A small brushed motor drives an acetal crown gear at a right angle, and this part sits on the motor's shaft to do it, reducing 3.75:1 into the crown's 30 teeth. The shaft is 2 mm, knurled near its end, and stands 9 mm out of the motor's front face. Measured from that face, the crown's teeth cross the shaft line between 6 and 6.75 mm; their tips lie 1.77 mm from the shaft's axis and the disc behind them 2.75 mm. The pitch at the inner edge of the teeth corresponds to module 0.5. The motor slides in endwise after the crown is in place. It turns at up to about 17,000 rpm and gives at most 1.6 mN m in the vehicle. 8,000 a year, running in grease.

30 / 3.75 gives eight teeth at module 0.5. So small a gear has thin roots, and a profile shift of 0.45 thickens them. The tip radius of 2.65 mm stays 0.1 mm off the crown's disc, and the root radius of 1.65 mm clears the crown's tips by 0.12 mm.

The load is light: 1.6 mN m at a 2 mm pitch radius is 0.8 N. Moulded nylon carries that and pairs well with the acetal crown.

Its place along the shaft matters more. I make the bore blind, 4.2 mm deep in a 5 mm long part, so the closed end stops on the shaft's tip. The teeth then always lie from 4.8 to 9.8 mm off the motor's face and cover the crown's band with no gauge at assembly.

The bore is 1.96 mm, a 0.04 mm press on the shaft, helped by the knurl. The closed end goes into mesh first, so the teeth are chamfered there.

The model, in CadQuery:

```python
"""Motor pinion. Its open end is z = 0, 4.8 from the motor's front face; z points away from the motor."""

from math import acos, cos, pi, radians, sin, tan
import cadquery as cq

ROTOR_D = 2
MODULE = 0.5
PRESSURE_ANGLE = 20
BACKLASH = 0.03
MOTOR_PINION = (8, 0.45, 2.65, 1.65)  # teeth, profile shift, tip radius, root radius
LEAD_IN = 0.3  # on the bore and the ends of the teeth that slide into mesh
PINION_PRESS = 0.04
PINION_L, PINION_BORE = 5, 4.2  # its closed end stops on the rotor's tip


def half_tooth(r, teeth, shift):
    """The angle from a tooth's middle to its flank at radius r: an involute, and radial under the base circle."""
    angle, pitch, involute = radians(PRESSURE_ANGLE), MODULE * teeth / 2, lambda a: tan(a) - a
    thick = MODULE * (pi / 2 + 2 * shift * tan(angle)) - BACKLASH
    return thick / (2 * pitch) + involute(angle) - involute(acos(min(pitch * cos(angle) / r, 1)))


def gear_outline(gear):
    """Teeth with fully rounded roots, the first on +x."""
    teeth, shift, tip, root = gear
    half = lambda r: half_tooth(r, teeth, shift)
    foot = root * (1 + pi / teeth - half(root))  # where the root's round meets the flank
    middle = (foot + tip) / 2
    at = lambda r, angle: (r * cos(angle), r * sin(angle))
    outline = cq.Workplane("XY").moveTo(*at(foot, -half(foot)))
    for k in range(teeth):
        a = 2 * pi * k / teeth
        outline = (
            outline
            .threePointArc(at(middle, a - half(middle)), at(tip, a - half(tip)))
            .threePointArc(at(tip, a), at(tip, a + half(tip)))
            .threePointArc(at(middle, a + half(middle)), at(foot, a + half(foot)))
            .threePointArc(at(root, a + pi / teeth), at(foot, a + 2 * pi / teeth - half(foot)))
        )
    return outline.close()


def pinion_teeth(gear, length):
    """The teeth's upper ends are chamfered, as they slide into mesh."""
    tip = gear[2]
    chamfer = (
        cq.Workplane("XZ")
        .polyline([(tip - LEAD_IN, length), (tip + LEAD_IN, length - 2 * LEAD_IN), (tip + LEAD_IN, length)])
        .close()
        .revolve(360, (0, 0, 0), (0, 1, 0))
    )
    return gear_outline(gear).extrude(length).cut(chamfer)


def bore(d, depth):
    """A hole along z with a lead-in at its mouth."""
    r = d / 2
    return (
        cq.Workplane("XZ")
        .polyline([(0, 0), (r + LEAD_IN * tan(radians(30)), 0), (r, LEAD_IN), (r, depth), (0, depth)])
        .close()
        .revolve(360, (0, 0, 0), (0, 1, 0))
    )


result = pinion_teeth(MOTOR_PINION, PINION_L).cut(bore(ROTOR_D - PINION_PRESS, PINION_BORE))
```
